One long side of a belt conveyor, 200 a year. Seen from outside, the take-up end is on the left. Datum: underside and mid-length.

The lane is 2,580 mm long and 310 mm wide, with 250 mm clear between its sides. Roller axes lie 70 mm up. The fixed one, 1,235 mm to the right, is held by an M8 bolt. The take-up spindle, 15 mm thick, must slide 20 mm either way about 1,175 mm to the left. An M8 screw draws it; this runs in from the profile's left end, 70 mm up and 15 mm from the outer face.

Between the rollers a 3 mm bed, with its underside 117 mm up, needs support and M3 threads at mid-length and 1,100 mm to either side, 118 mm from the lane's middle. The rollers are 246 mm long and 100 mm thick, and must turn freely.

Plates with M6 screws fasten outside, in rows 20 and 90 mm up, anywhere along the length. Legs and covers fasten below and on top, 15 mm from the outer face. The legs stand 1,020 mm apart. Somebody may lean on it with 750 N.

Fastening "anywhere along the length" calls for slots, and slots along 2.58 m call for an extrusion. 6063-T6 takes such a section well, and 200 long pieces a year repay the die.

The section is 30 x 125 mm, with hollow chambers and four slots 8.2 mm wide: two outside at 20 and 90 mm, one below and one on top. The inner wall, 2.5 mm thick, runs the full height. On its own it has 2.5 x 125²/6 = 6,500 mm³, so 750 N midway between legs gives 750 x 1,020/4 / 6,500 = 29 MPa.

A ledge 14 mm wide and 5 mm thick, with its top at 117 mm, carries the bed and has the three M3 threads. The rollers are almost as long as the gap, so the ledge is milled off beside them.

The fixed roller gets a 9 mm hole. The take-up spindle gets a slot 15.2 mm wide with 40 mm of travel. The chamber that it crosses is 18 mm high and open at the end, so the M8 screw reaches the spindle.

CAD program (CadQuery, mm):

```python
"""Far side profile."""

import math
import cadquery as cq

CLEAR = {3: 3.4, 4: 4.5, 5: 5.5, 6: 6.6, 8: 9, 10: 11, 12: 13.5}


def polar(r, angle):
    return r * math.cos(math.radians(angle)), r * math.sin(math.radians(angle))


def turned_by(points, angle):
    c, s = polar(1, angle)
    return [(x * c - y * s, x * s + y * c) for x, y in points]


CONVEYOR_L = 2580
SIDE_W, SIDE_H, SIDE_Z, SIDE_SLOTS, SIDE_WALL = 30, 125, 555, (20, 90), 2.5
SLOT_W, SLOT_LIP = 8.2, 2.5
ROLLER_D = 100
ROLLER_Z = 625
TAIL_X = -1235
HEAD_X = 1175
TAKE_UP, SPINDLE_END_D = 40, 15  # two screws draw the head roller along its slots, to stretch and track the belt
BED_T, BED_ENDS, BED_SCREWS = 3, (TAIL_X + 25, HEAD_X - TAKE_UP / 2 - 25), (-1100, 0, 1100)
LEDGE_W, LEDGE_T, LEDGE_ENDS = 14, 5, (BED_ENDS[0] + 15, BED_ENDS[1] - 15)
BED_TOP = ROLLER_Z + ROLLER_D / 2


def slot(at, way, half=8, depth=8):
    """A T-slot's points, met going anticlockwise round a profile; way is the outward angle."""
    side = [(0, SLOT_W / 2), (-SLOT_LIP, SLOT_W / 2), (-SLOT_LIP, half), (-7.2, half), (-depth, half - depth + 7.2)]
    return [(at[0] + x, at[1] + y) for x, y in turned_by([(x, -y) for x, y in side] + side[::-1], way)]


LEDGE_Y = BED_TOP - BED_T - SIDE_Z
SIDE_SECTION = [(0, 0), *slot((SIDE_W / 2, 0), -90), (SIDE_W, 0), (SIDE_W, LEDGE_Y - LEDGE_T), (SIDE_W + LEDGE_W, LEDGE_Y - LEDGE_T), (SIDE_W + LEDGE_W, LEDGE_Y),
                (SIDE_W, LEDGE_Y), (SIDE_W, SIDE_H), *slot((SIDE_W / 2, SIDE_H), 90), (0, SIDE_H),
                *slot((0, SIDE_SLOTS[1]), 180), *slot((0, SIDE_SLOTS[0]), 180)]
SIDE_VOIDS = [[(x, y0), (SIDE_W - SIDE_WALL, y0), (SIDE_W - SIDE_WALL, y1), (x, y1)]
              for x, y0, y1 in ((11, 11, 28), (SIDE_WALL, 31, 58.5), (SIDE_WALL, 61, 79), (11, 82, 98), (SIDE_WALL, 101, 114))]
HEAD_SLOT_W = SPINDLE_END_D + 0.2


def extrusion(section, voids, z0, z1):
    bar = cq.Workplane("XY", origin=(0, 0, z0)).polyline(section).close()
    for void in voids:
        bar = bar.polyline(void).close()
    return bar.extrude(z1 - z0)


def make_side_profile():
    """The near side's profile, with the take-up end at +z; the far side's is its mirror image, with that end at -z.

    x runs inward from the outer face, y up from the underside, z along the length from its middle.
    The ledge for the bed is milled off beside both rollers.
    """
    side = extrusion(SIDE_SECTION, SIDE_VOIDS, -CONVEYOR_L / 2, CONVEYOR_L / 2)
    for start, s in zip(LEDGE_ENDS, (-1, 1)):
        side = side.cut(
            cq.Workplane("XY", origin=(SIDE_W, 0, start))
            .rect(LEDGE_W, SIDE_H, centered=False)
            .extrude(s * CONVEYOR_L / 2 - start)
        )
    head_slot = (
        cq.Workplane("YZ", origin=(0, ROLLER_Z - SIDE_Z, HEAD_X))
        .slot2D(TAKE_UP + HEAD_SLOT_W, HEAD_SLOT_W, 90)
        .extrude(SIDE_W)
    )
    tail_hole = (
        cq.Workplane("YZ", origin=(0, ROLLER_Z - SIDE_Z, TAIL_X))
        .circle(CLEAR[8] / 2)
        .extrude(SIDE_W)
    )
    bed_taps = (
        cq.Workplane("XZ", origin=(SIDE_W + LEDGE_W / 2, LEDGE_Y, 0))
        .pushPoints([(0, z) for z in BED_SCREWS])
        .circle(3 / 2)
        .extrude(LEDGE_T)
    )
    return side.cut(head_slot).cut(tail_hole).cut(bed_taps)


near = make_side_profile()

result = near.mirror("XY")
```
